- Carries the bristles of a floor robot's side brush. The user pulls it off by hand to clean it and pushes it back on.
- Heights from the floor, z = 0; radii from the shaft's axis; mm.
- Shaft, steel: a hexagon of 5 across flats from z = 4 to 8, with a round neck of 4 above it.
- The robot's underside is at z = 8, with a hole of 12 round the shaft, 2 deep.
- Nothing hard may hang lower than z = 2, the height of the edges it drives over.
- Bristles: bought nylon tufts of 2.7, 48 long, of which 8 are stapled in. They should sweep a radius of 60 and press lightly on the floor.
- 187 rpm, 0.045 N m when jammed. Hair, grit, damp.
- 200,000 a year.

The hub has only 6 mm of height between the floor edges and the robot's belly, so I keep it from z = 2.5 to 7.3. Only a neck about 9.3 across rises into the hole.

A socket of 5.1 across flats takes the torque. Two claws, 2 mm wide, snap over the hexagon's upper shoulder with ramped barbs, so a pull releases them. Polypropylene stands that bending many times, and holds the tufts' anchor wires well.

Three arms reach to radius 20, which leaves 40 mm of free bristle to reach 60. The tufts leave at z = 4.4 and droop by 8 degrees. Straight, they would end 1.2 mm below the floor, and that is their pressure.

The arms are moulded solid, and the 2.6 holes are drilled on the tufting machine, since slanted holes would need three slides. Windows under the claws let the mould reach the barbs, so it has none.

CAD program (build123d, mm):

```python
"""Brush hub."""

import math
from build123d import *

THIN = 1.5
DRAFT = 1
SHUT = 3.5  # degrees that an edge leans where one half of the mould shuts on the other
UNDER, FLOOR = 8, 10  # faces of the base's floor
BRUSH_ARM = 20
BRUSH_DROOP = 8
BRUSH_Z = 4.4
HUB_TOP = UNDER - 0.7
SHAFT_D, HEX, HEX_Z, HEX_L, TUFT_D, TUFT_ROOT = 4, 5, 4, 4, 2.6, 8  # brush shaft with its 5 mm hexagon
SOCKET_AF, SOCKET_TOP, CLAW_W = HEX + 0.1, FLOOR - 0.5, 2  # the hub's socket and its two claws
CUT = Mode.SUBTRACT


def edges_at(shape, z):
    return shape.edges().filter_by(lambda edge: all(abs((edge @ t).Z - z) < 1e-3 for t in (0, 0.5, 1)))


def blended(block, root, tip, foot, nose):
    """A feature whose tip is rounded by nose, and whose root runs with the radius foot into the face that it stands on."""
    if nose:
        block = block.fillet(nose, edges_at(block, tip))
    if foot:
        ground = Solid.make_box(400, 400, 1, Plane((-200, -200, root - 1 if tip > root else root)))
        block += ground
        block = block.fillet(foot, [edge for edge in edges_at(block, root) if edge.length < 400]) - ground
    return block


def rise(root, tip, draft=DRAFT, at=None, mode=Mode.ADD, foot=0.0, nose=0.0):
    """Extrudes the last sketch from the height root to tip, narrowing toward the tip; its sizes hold at the root, or at the height at."""
    way = math.copysign(1, tip - root)
    blocks = extrude(amount=abs(tip - root), dir=(0, 0, way), mode=Mode.PRIVATE).moved(Pos(0, 0, root)).solids()
    if draft:
        neutral = Plane((0, 0, root if at is None else at), z_dir=(0, 0, way))
        blocks = [block.draft([f for f in block.faces() if abs(f.normal_at().Z) < 0.5], neutral, draft) for block in blocks]
    add([blended(block, root, tip, foot, nose) for block in blocks], mode=mode)


def turned(*corners, mode=Mode.ADD):
    """Revolves an outline of (radius, height) about z; a third number rounds that corner."""
    with BuildSketch(Plane.XZ) as outline:
        Polygon(*[c[:2] for c in corners], align=None)
        for r, z, radius in (c for c in corners if len(c) == 3):
            fillet(outline.vertices().sort_by_distance((r, z, 0))[0], radius)
    revolve(outline.sketch, Axis.Z, mode=mode)


TUFTS = [Rot(0, 0, 120 * k) * Pos(BRUSH_ARM, 0, BRUSH_Z) * Rot(0, 90 + BRUSH_DROOP, 0) for k in range(3)]


def claw_room():
    """The slice of the hub in which the claws and the window under them lie; it narrows to the top."""
    with BuildPart() as room:
        with BuildSketch():
            Rectangle(CLAW_W, 10)
        rise(HEX_Z - THIN, SOCKET_TOP, SHUT, at=HEX_Z + HEX_L)
    return room.part


def claw_window(top):
    with BuildPart() as window:
        add(claw_room())
        with BuildSketch():
            Rectangle(10, SOCKET_AF)
        rise(HEX_Z - THIN, top, 0, mode=Mode.INTERSECT)
    return window.part


def brush_hub_blank():
    foot, top, neck = HEX_Z - THIN, HUB_TOP, HEX_Z + HEX_L
    flat, barb = SOCKET_AF / 2, SHAFT_D / 2 + 0.1
    with BuildPart() as claws:
        add(claw_room())
        with BuildSketch(Plane.YZ):
            Polygon((flat, HEX_Z), (flat + 1.05, HEX_Z), (flat + 0.95, SOCKET_TOP), (flat + 0.2, SOCKET_TOP), (barb, neck + 0.7), (barb, neck + 0.45), (flat, neck + 0.1), align=None)
            mirror(about=Plane.YZ)
        extrude(amount=CLAW_W, both=True, mode=Mode.INTERSECT)
    with BuildPart() as hub:
        turned((0, foot), (11, foot, 1.5), (12, top), (10.6, top), (9.8, HEX_Z), (4.7, HEX_Z), (4.6, SOCKET_TOP), (0, SOCKET_TOP))
        with BuildSketch():
            with PolarLocations((BRUSH_ARM + 10.7) / 2, 3):
                Rectangle(BRUSH_ARM - 10.7, 4.3)
        rise(top, foot)
        with BuildSketch():  # a rib from the middle to each arm
            with PolarLocations(7.5, 3):
                Rectangle(6.6, THIN)
        rise(HEX_Z, top)
        with BuildSketch():  # socket for the 5 mm hexagon
            RegularPolygon(flat, 6, major_radius=False)
        rise(HEX_Z + 3, HEX_Z, 0, mode=CUT)
        with BuildSketch():
            RegularPolygon(flat, 6, major_radius=False)
        rise(SOCKET_TOP, HEX_Z + 3, 8, at=HEX_Z + 3, mode=CUT)
        with BuildSketch():  # two flats give way to claws that snap over the hexagon's shoulder
            Rectangle(CLAW_W + 2, 10)
        rise(SOCKET_TOP, HEX_Z, 0.6, at=HEX_Z, mode=CUT)
        add(claws.part)
        add(claw_window(HEX_Z), mode=CUT)  # so that the mould needs no slides
    return hub.part


with BuildPart() as hub:
    add(brush_hub_blank())
    with Locations(*TUFTS):
        Cylinder(TUFT_D / 2, 2 * TUFT_ROOT, mode=CUT)

result = hub.part
```
